A planter senses soil dampness from outside its plastic water tank, by the capacitance between two plates that face each other across the pot. Design the plate; both are alike. Datum: tank axis, desk z = 0; mm.

- It is glued to the tank's outside, 33.28 in radius at z 71, with 0.6° of draft. The adhesive is 0.07 thick.
- The soil inside lies between z 61.3 and 97.3. Water can stand up to z 58.8 and must not be measured.
- Screw ears on the tank, with their undersides at z 80.7, cross above both places.
- One plate sits in the opening of a screening foil. That opening is 120° wide and starts at z 60.5.
- A thin wire is soldered to one end.
- Humid air, no load.
- 100,000 a year, two per planter.

The signal grows with plate area, so the plate fills the room that is left. It spans z 62 to 80: 3.2 mm above the highest water, 1.5 mm above the screening foil and 0.7 mm below the ears. It therefore sees the lower half of the soil, where the roots drink.

Round the tank it covers 110°, or 64 mm. That leaves 5°, about 2.9 mm, to the screen on each side, so that the two foils cannot touch if one is stuck on slightly askew.

Copper foil 0.1 mm thick carries the tiny current easily and bends by hand. It is stamped as a plain rectangle and curved to a 33.35 mm radius, the tank plus its adhesive, so that the ends do not spring off. Tin plating takes the solder and slows tarnish in humid air. With no holes and no left or right hand, one blank serves both sides.

The model, in CadQuery:

```python
"""Soil electrode, drawn on its side at its own origin, not at the tank's axis and the desk.

The outer face starts in z = 0 at one end and curls up toward +x; the tank's axis runs along y above it.
+y points down the tank, and y = 0 lies 71 above the desk.
"""

import math
import cadquery as cq

TANK_R = 33.4
TANK_DRAFT = 0.6
EAR_Z = 82.5
FOIL_T = 0.1
FOIL_GLUE = 0.07
SOIL_Z = 71
SOIL_H = 18
SOIL_ARC = 110


def slope(degrees):
    return math.tan(math.radians(degrees))


def tank_radius(z):
    return TANK_R - (EAR_Z - z) * slope(TANK_DRAFT)


def foil_radius(z):
    return tank_radius(z) + FOIL_GLUE


axis_z = foil_radius(SOIL_Z) + FOIL_T

result = (
    cq.Workplane("YZ")
    .rect(SOIL_H, FOIL_T, centered=(True, False))
    .revolve(SOIL_ARC, (0, axis_z, 0), (-1, axis_z, 0))
)
```
